Design the front panel of the mast that carries a robot's head. It ties two leaning side rails together and holds an ultrasonic sensor. Heights are from the deck, widths from the centreline.

- Rails: outer faces at ±86 mm at the deck, ±48.5 mm at 416 mm. M3 nuts in their front flanges at ±70.3, height 74, and ±52.4, height 272.
- Top cap: its top is at 416; M3 nuts at ±25, height 404.
- Sensor, from behind: two 16 mm cans at ±11, height 356.5; M2 threaded posts at ±21, height 362.
- Customers mount equipment behind the panel. Leave them a way in from the front, at least 60 mm wide up to height 240.

The head weighs about 0.8 kg, and its neck motor reacts on the mast with up to 1.3 N m. Indoor use; 100 a year.

All the nuts lie in one plane, so this can be a flat blank: 2 mm 5052-H32, laser-cut, with no folds. The rails give the stiffness along the edges.

The panel runs from 3 mm above the deck to 411 mm, which keeps it off the deck and below the cap's top bend. Its outline is 175 mm wide at the foot and 99 mm at the top, slightly wider than the rails up to its rounded top corners, so it hides their edges.

The way in becomes an A-shaped opening: 63 mm wide at its top, at height 248, 97 mm at height 44, and 136 mm at the foot. From height 44 up, each leg keeps at least 33 mm of width. Above the opening, 163 mm of panel, pierced only for the sensor and the screws, ties the rails against the neck motor's twist.

Six 3.6 mm holes take the M3 screws with some room for folding errors in the rails. The sensor's cans get 16.6 mm holes, 0.3 mm clear all round.

The part in build123d (millimetres):

```python
"""Mast face."""

from build123d import *

PLATE = 2
CLEAR_M2 = 2.2
CLEAR_M3 = 3.6
SONAR_PITCH = 22
SONAR_D = 16
SONAR_SCREWS = (21, 5.5)
MAST_HEIGHT = 416
MAST_OUTLINE = [(87.5, 3, 3), (87, 36), (80, 83), (72.5, 165), (49.5, 411, 4)]
MAST_OPENING = [(31.5, 248, 2), (38, 165), (44, 98), (48.5, 44), (68, 3, 3)]
MAST_SONAR_Z, MAST_SCREWS_Z, CAP_SCREW_X, CAP_SCREW_Z = 356.5, (74, 272), 25, 404
RAIL_FOOT_X = 86
RAIL_TOP_X = 48.5
RAIL_SCREW = 9
X = Vector(1, 0, 0)
Y = Vector(0, 1, 0)


def level(z):
    return Plane.XY.offset(z)


def meet(p, q, r):
    """The corner of three planes."""
    a, b, c = p.z_dir, q.z_dir, r.z_dir
    return (b.cross(c) * a.dot(p.origin) + c.cross(a) * b.dot(q.origin) + a.cross(b) * c.dot(r.origin)) / a.dot(b.cross(c))


def spot(point, out, along=None):
    return Location(Plane(point, x_dir=along, z_dir=out))


def flipped(p):
    return (-tuple(p)[0], *tuple(p)[1:])


def other_side(points):
    return [flipped(p) for p in points]


def symmetric(points):
    return [*points, *other_side(points)[::-1]]


def opposite(place):
    plane = Plane(place)
    return spot(flipped(plane.origin), flipped(plane.z_dir), -Vector(flipped(plane.x_dir)))


def paired(places):
    return [*places, *map(opposite, places)]


def within(frames, places):
    return [f * p for f in (frames if isinstance(frames, list) else [frames]) for p in places]


RAIL = Plane((RAIL_FOOT_X, 0, 0), x_dir=Y, z_dir=(MAST_HEIGHT, 0, RAIL_FOOT_X - RAIL_TOP_X))
MAST_SONAR = spot((0, 0, MAST_SONAR_Z), -Y, X)


def rail_spot(plane, z):
    return spot(meet(plane, RAIL.offset(-RAIL_SCREW), level(z)), plane.z_dir)


SONAR_POSTS = [Pos(side * SONAR_SCREWS[0], SONAR_SCREWS[1]) for side in (1, -1)]
SONAR_CANS = [Pos(side * SONAR_PITCH / 2, 0) for side in (1, -1)]
FACE_CAP_SCREWS = paired([spot((CAP_SCREW_X, 0, CAP_SCREW_Z), -Y)])
FACE_RAIL_SCREWS = [rail_spot(Plane.XZ, z) for z in MAST_SCREWS_Z]


def rounded_polygon(points):
    """A sketch outline; a third number rounds that corner."""
    twice_area = sum(p[0] * q[1] - q[0] * p[1] for p, q in zip(points, [*points[1:], points[0]]))
    with BuildSketch() as sketch:
        Polygon(*[tuple(p[:2]) for p in (points if twice_area > 0 else points[::-1])], align=None)
        for x, y, *radius in points:
            if radius and radius[0]:
                fillet(sketch.vertices().sort_by_distance((x, y, 0))[0], radius[0])
    return sketch.sketch


def holes(places, diameter, reach=6):
    with Locations(*places):
        Hole(diameter / 2, reach)


with BuildPart() as part:
    with BuildSketch(Plane.XZ):
        add(rounded_polygon(symmetric([*MAST_OPENING, *MAST_OUTLINE])))
    extrude(amount=-PLATE)
    holes(within(MAST_SONAR, SONAR_CANS), SONAR_D + 0.6)
    holes(within(MAST_SONAR, SONAR_POSTS), CLEAR_M2)
    holes([*FACE_CAP_SCREWS, *paired(FACE_RAIL_SCREWS)], CLEAR_M3)

result = part.part
```
